- Seals the top or bottom edge of an incubator's door opening, 956 mm wide and 396 mm high. Similar seals run up the sides, and the corners must be tight too.
- Datum: the front frame's flat face and the edge of the opening. The shut door's flat steel back stands 5 mm in front of the frame, set by buffers.
- At the bottom the door's back covers only 10 mm beyond the opening's edge. The hinges begin 13 mm from that edge. At the top corners the buffers begin 12.5 mm outside the opening's sides.
- The door's springs hold it shut with an estimated 5.6 Nm about a hinge 19 mm below the opening. Shared round all four sides, that allows about 9 N of seal force per metre.
- 4 to 65 °C for days on end, condensation, 70% ethanol, several openings a day.
- Two a door, three doors a machine, 400 machines a year: 2,400.

The limit is force: 9 N per metre is very little for a door seal. A solid silicone strip 10 mm wide and 7 mm high, pressed in by 2 mm, would push back with about 2 MPa × 2/7 × 10 mm = 5.7 N/mm, or 5,700 N per metre, and the door would stand open.

So the seal is a thin lip that bends. It is about 1.1 mm thick and 9 mm long, and leans toward the opening. Free, the profile is 7 mm high, so the door presses it in by 2 mm and it can follow small errors of the sheet. As a cantilever of 2 MPa rubber it needs 2 to 3 N per metre.

The foot is 10 mm wide, all that the door covers at the bottom, and 1.5 mm thick. It is bonded flat to the frame.

Silicone stands the heat, damp and ethanol. The constant section is extruded and cut at 45°, 976 mm long outside and 956 mm inside, so that foot and lip meet the side seals at the corners.

The part in build123d (millimetres):

```python
"""Long seal. It runs along z; the frame's face is at y = 3.5 and the edge of the opening at x = -5."""

from build123d import *

OPEN_X = 478
SEAL_W = 10
SEAL_H = 7


def mitre(length, w):
    """Cuts both ends of a bar along z at 45 degrees; its long side is at +x."""
    with BuildSketch(Plane.XZ) as keep:
        Polygon((w, -w / 2), (w, length + w / 2), (-w, length - 1.5 * w), (-w, 1.5 * w), align=None)
    extrude(keep.sketch, w, both=True, mode=Mode.INTERSECT)


def seal_section():
    """A silicone lip on a flat foot. It leans toward the opening, and the door presses it in by 2."""
    x, y = SEAL_W / 2, SEAL_H / 2
    return [(-x, y), (-x, y - 1.5), (x - 2, y - 1.5), (1 - x, 0.8 - y), (1.7 - x, -y), (x, y - 1.5), (x, y)]


length = 2 * OPEN_X

with BuildPart() as seal:
    with BuildSketch():
        Polygon(*seal_section(), align=None)
    extrude(amount=length + 2 * SEAL_W)
    mitre(length + 2 * SEAL_W, SEAL_W)

result = seal.part
```
